In a robot's wrist, a belt pulley drives the input shaft of a flat reducer. The shaft's outer end needs a bearing support that leaves the belt free to slip off. Datum: the outer face of the reducer's flange, heights outwards.

- Reducer: flange 74 mm across; spigot 58 mm across and 3 mm high, with a 22 mm recess 1.5 mm deep in its end
- Eight M3 screws on a 66 mm circle pass through the flange into the housing behind
- Ball bearing 10 × 19 × 5, tight on the shaft, from height 2 to 7 mm; its outer ring must slide, with a little end play
- Pulley: 12 mm boss ending at height 8; 26 mm flange from height 8.5 upwards
- Belt load on the bearing about 130 N; 4,500 rpm
- 400 a year

The bearing must run true to the reducer, so the 58 mm pilot and the 19 mm seat are turned from the same side in one chucking. Aluminium 6061-T6 is ample for 130 N, and bar turning needs no tooling.

Height is tight. The top ends at 8 mm, leaving 0.5 mm under the pulley's flange. The pulley thus stands wholly outside, and the belt comes off without disturbing the bearing.

The seat is 19.01 mm across and holds 3.8 mm of the bearing's 5 mm width; the rest stands in the reducer's recess. A lip at height 7.2 mm keeps the bearing in with 0.2 mm of end play. Its 16.6 mm hole clears the shaft and the bearing's inner ring.

The rim is 74 mm across and 5 mm thick, with eight 3.4 mm holes. The reducer's own screws clamp it, so it needs none of its own. Inside the screw circle the cage rises in a shallow cone.

The model, in OpenSCAD:

```openscad
// J5 cage: the bearing support on the reducer of the robot's fifth axis.
//
// The shaft's axis is Y. The outer face of the reducer's flange, height 0, lies at Y = 49, and heights run towards +Y.

$fn = 96;
eps = 0.5;

CLEAR_3 = 3.4;
RING_PLAY = 0.01;

// size 20, flat, J5 and J6
REDUCER_5_FLANGE = 74;
REDUCER_5_BODY = 58;
REDUCER_5_LENGTH = 30;
REDUCER_5_FLANGE_TO = 27;
REDUCER_5_PCD = 66;
REDUCER_5_COUNT = 8;

B6800_OUTSIDE = 19;
B6800_WIDTH = 5;

CAGE_BEARING_AT = 29;
J5_PULLEY_AT = 35;
J5_OUTPUT = 22;
CAGE_FOOT = J5_OUTPUT + REDUCER_5_FLANGE_TO;
CAGE_RIM = 54;
CAGE_TOP = J5_OUTPUT + J5_PULLEY_AT;
CAGE_R = REDUCER_5_FLANGE / 2;
CAGE_FLOOR = J5_OUTPUT + REDUCER_5_LENGTH + 0.2;
CAGE_LIP = J5_OUTPUT + CAGE_BEARING_AT + B6800_WIDTH + 0.2;
CAGE_SEAT_R = (B6800_OUTSIDE + RING_PLAY) / 2;

// Corners as [radius, height, chamfer]
CAGE = [
    [REDUCER_5_BODY / 2, CAGE_FOOT, 0.3],
    [CAGE_R, CAGE_FOOT, 0.3],
    [CAGE_R, CAGE_RIM, 0.5],
    [29.5, CAGE_RIM],
    [25, CAGE_TOP - 1],
    [11, CAGE_TOP],
    [8.3, CAGE_TOP],
    [8.3, CAGE_LIP],
    [CAGE_SEAT_R, CAGE_LIP],
    [CAGE_SEAT_R, CAGE_FLOOR, 0.3],
    [REDUCER_5_BODY / 2, CAGE_FLOOR]
];

function xy(p) = [p[0], p[1]];

// The point at a distance from one corner towards another.
function towards(from, to, distance) =
    from + (to - from) * distance / norm(to - from);

// The points of a turned outline, with its chamfers.
function chamfered(profile) =
    let (n = len(profile))
    [
        for (i = [0 : n - 1])
            let (
                corner = profile[i],
                before = xy(profile[(i + n - 1) % n]),
                after = xy(profile[(i + 1) % n])
            )
            each len(corner) == 2
                ? [corner]
                : [for (other = [before, after]) towards(xy(corner), other, corner[2])]
    ];

module turned(profile) {
    rotate_extrude($fn = 192)
        polygon(chamfered(profile));
}

module ring(pcd, count) {
    for (k = [0 : count - 1])
        rotate([0, 0, 360 * k / count])
            translate([pcd / 2, 0, 0])
                children();
}

module drilled(d, top, floor) {
    translate([0, 0, floor - eps])
        cylinder(d = d, h = top - floor + 2 * eps);
}

rotate([-90, 0, 0])
    difference() {
        turned(CAGE);
        ring(REDUCER_5_PCD, REDUCER_5_COUNT)
            drilled(CLEAR_3, CAGE_RIM, CAGE_FOOT);
    }
```
